This part closes the forward end of a submerged electric motor and takes the propeller's thrust of 140 N.

Datum: the seam with the barrel, on the shaft's axis; x aft.
- Barrel: steel, 76 mm outside, bored 70 mm for the first 8.5 mm. The joint must be watertight.
- Ball bearing: 26 mm outside, 8 mm wide, from x -34 to x -26. The shaft pushes it forward, and ends at x -35.
- Coil ends: 44 mm across, turning, reaching forward to x -7.5.
- Two M5 through-bolts at y ±28.5 come from aft and end at x -2. They clamp the whole motor.

It moves through sea water at 1.3 m/s and meets sand when beached. The outside should run smoothly into the barrel. Annual quantity: 300.

Everything here but the two bolt threads is round about one axis, so the nose is turned from 6061-T6 bar and needs no tool. Spigot, seal groove and bearing seat are cut in one chucking, which keeps the bearing true to the barrel. A powder coat guards the outside.

The spigot is 69.9 mm across and 8 mm long. Its groove leaves 1.6 mm for a 2 mm cord, a squeeze of 20 %. The bearing's seat is 25.99 mm for a tight fit. Behind it the bore drops to 20 mm, and the shoulder backs the outer ring against the thrust while the shaft's end runs free. The room for the coils is 46 mm across, 1 mm clear all round.

The bolts' threads start at the spigot's end, x 8, so each bolt engages for 10 mm, twice its diameter, as aluminium wants.

Outside, two arcs of 22 and 140 mm radius form a blunt ogive, 77 mm long, that runs out to the barrel's 76 mm.

The part in build123d (millimetres):

```python
"""Nose. About x, from its seam."""

import math
from build123d import *

POD_D = 76
NOSE_L = 77
SEAM_EDGE = 0.5
BARREL_BORE, SPIGOT_L, SPIGOT_PLAY, SPIGOT_LEAD = 70, 8, 0.1, 0.7
GROOVE_AT, GROOVE_W, GROOVE_DEPTH = 2, 2.5, 1.6  # for 2 mm cord
TIE_R = 28.5
TIE_THREAD = 14
NOSE_ROOM_D, NOSE_ROOM_END, NOSE_RELIEF_D, NOSE_RELIEF = 46, -26, 20, 32
BEARING_D = 26
BEARING_W = 8
NOSE_SEAT_D = BEARING_D - 0.01
PITCHES = {3: 0.5, 4: 0.7, 5: 0.8, 6: 1, 8: 1.25, 12: 1.75, 19: 1}


def tap_hole(size, length):
    """A blind thread, drilled three pitches deeper."""
    Hole(size / 2, length)
    Hole((size - PITCHES[size]) / 2, length + 3 * PITCHES[size])


SPIGOT_R, GROOVE_R = (BARREL_BORE - SPIGOT_PLAY) / 2, BARREL_BORE / 2 - GROOVE_DEPTH


def spigot_profile(way):
    """(x, r) from a seam's outer edge over the spigot and its O-ring groove, which points aft (1) or forward (-1)."""
    steps = [(-SEAM_EDGE, POD_D / 2), (0, POD_D / 2 - SEAM_EDGE), (0, SPIGOT_R), (GROOVE_AT, SPIGOT_R), (GROOVE_AT, GROOVE_R),
             (GROOVE_AT + GROOVE_W, GROOVE_R), (GROOVE_AT + GROOVE_W, SPIGOT_R), (SPIGOT_L - SPIGOT_LEAD, SPIGOT_R), (SPIGOT_L, SPIGOT_R - SPIGOT_LEAD)]
    return [(way * x, r) for x, r in steps]


NOSE_TIP_R, NOSE_FLANK_R = 22, 140  # two arcs make the ogive
NOSE_TURN = 60  # where they meet, in degrees round the tip
NOSE_BLEND = (-NOSE_L + NOSE_TIP_R * (1 - math.cos(math.radians(NOSE_TURN))), NOSE_TIP_R * math.sin(math.radians(NOSE_TURN)))
NOSE_BORES = [(SPIGOT_L, NOSE_ROOM_D / 2 + SEAM_EDGE), (SPIGOT_L - SEAM_EDGE, NOSE_ROOM_D / 2), (NOSE_ROOM_END, NOSE_ROOM_D / 2), (NOSE_ROOM_END, NOSE_SEAT_D / 2 + SEAM_EDGE),
              (NOSE_ROOM_END - SEAM_EDGE, NOSE_SEAT_D / 2), (NOSE_ROOM_END - BEARING_W, NOSE_SEAT_D / 2), (NOSE_ROOM_END - BEARING_W, NOSE_RELIEF_D / 2),
              (NOSE_ROOM_END - BEARING_W - NOSE_RELIEF, NOSE_RELIEF_D / 2)]

seam = spigot_profile(1)
with BuildPart() as p:
    with BuildSketch():
        with BuildLine():
            RadiusArc((-NOSE_L, 0), NOSE_BLEND, NOSE_TIP_R)
            RadiusArc(NOSE_BLEND, seam[0], NOSE_FLANK_R)
            Polyline(*seam, *NOSE_BORES, (NOSE_BORES[-1][0], 0), (-NOSE_L, 0))
        make_face()
    revolve(axis=Axis.X)
    with Locations(Plane.YZ.offset(SPIGOT_L)), GridLocations(2 * TIE_R, 0, 2, 1):
        tap_hole(5, TIE_THREAD)

result = p.part
```
